Three of these gears stand in a row on each side of a toy robot and carry the drive from the front axle to the rear one, so 240,000 are needed a year. Each turns at 60 rpm on a fixed 2.0 mm steel pin with 3.5 mm between its end stops, and meshes on both sides, at 20 mm centres, with unshifted 25-tooth gears of module 0.8 and 20°. The first in the row is also driven by a 10-tooth pinion, shifted by +0.4 and 14.32 mm away, with up to 21 N at the teeth; neighbours in the row are offset by 0.7 mm along their pins, and the rear axle's gear, 3.4 mm wide, starts 0.9 mm further out than the last of them.

The centres and the mating gears settle the teeth: 25 of module 0.8, unshifted. What remains is to make them strong enough and true enough in a moulding.

Acetal runs on the greased pin without a bush, in a 2.1 mm bore. The face is 3.2 mm wide, which leaves 0.15 mm of play at each end. The worst tooth load gives 21 / (3.2 × 0.8 × 0.34) = 24 MPa. The offset between neighbours still leaves 2.5 mm of shared face, and that to the rear axle's gear 3.2 − 0.9 = 2.3 mm.

A solid disc would be thick between bore and teeth and shrink unevenly. Both faces are therefore recessed by 0.8 mm between radii of 2.4 and 7.4 mm. Web and rim are then both 1.6 mm thick, and the hub about 1.35 mm.

The gate lies in the recess, so its stub stays below the running face. Both faces are recessed alike, so a child can fit the gear either way round.

The part in build123d (millimetres):

```python
"""Idler gear."""

import math
from build123d import *

COARSE = 0.8
ROW = 25
THINNING = 0.1
ROW_FACE = 3.2
WEB_RECESS = (2.4, 7.4, 0.8)
GEAR_BORE = 2.1


def toward(start, distance, angle):
    return start[0] + distance * math.cos(math.radians(angle)), start[1] + distance * math.sin(math.radians(angle))


def outline(points, z=0, plane=Plane.XY):
    with BuildSketch(plane.offset(z), mode=Mode.PRIVATE) as sketch:
        with BuildLine():
            Polyline(*points, close=True)
        make_face()
    return sketch.sketch


def turned(profile, at=(0, 0), mode=Mode.ADD):
    """A profile of (radius, z), revolved about an upright axis."""
    return revolve(outline(profile, plane=Plane((*at, 0), (1, 0, 0), (0, -1, 0))), Axis((*at, 0), (0, 0, 1)), mode=mode)


def toothed(module, teeth, shift=0.0, head=1.0, foot=1.25):
    """An involute gear's outline, 20 degrees, with a tooth on the x axis."""
    pressure = math.radians(20)
    pitch = module * teeth / 2
    base, root, tip = pitch * math.cos(pressure), pitch - module * (foot - shift), pitch + module * (head + shift)
    start = max(base, root)

    def half_tooth(r):
        angle = math.acos(min(base / r, 1))
        return math.degrees((math.pi / 2 + 2 * shift * math.tan(pressure) - THINNING) / teeth + math.tan(pressure) - pressure - math.tan(angle) + angle)

    edges = []
    for k in range(teeth):
        def at(r, way, tooth=k):
            return toward((0, 0), r, 360 / teeth * tooth + way * half_tooth(r))
        flank = (start, 0.55 * start + 0.45 * tip, tip)
        edges += [Edge.make_three_point_arc(*[at(r, way) for r in flank]) for way in (-1, 1)]
        edges += [Edge.make_line(at(root, way), at(start, way)) for way in (-1, 1) if root < start]
        edges += [Edge.make_line(at(tip, -1), at(tip, 1)), Edge.make_line(at(root, 1), at(root, -1, k + 1))]
    return Face(Wire(edges))


def teeth(z0, z1, *gear):
    extrude(toothed(*gear).moved(Pos(0, 0, z0)), z1 - z0, dir=(0, 0, 1))


def bore(d, height):
    turned([(0, 0), (d / 2 + 0.15, 0), (d / 2, 0.15), (d / 2, height), (0, height)], mode=Mode.SUBTRACT)


def web_recess(inside, outside, face, floor):
    turned([(inside, face), (inside + 0.2, floor), (outside - 0.2, floor), (outside, face)], mode=Mode.SUBTRACT)


inside, outside, deep = WEB_RECESS
with BuildPart() as gear:
    teeth(0, ROW_FACE, COARSE, ROW)
    bore(GEAR_BORE, ROW_FACE)
    web_recess(inside, outside, 0, deep)
    web_recess(inside, outside, ROW_FACE, ROW_FACE - deep)

result = gear.part
```
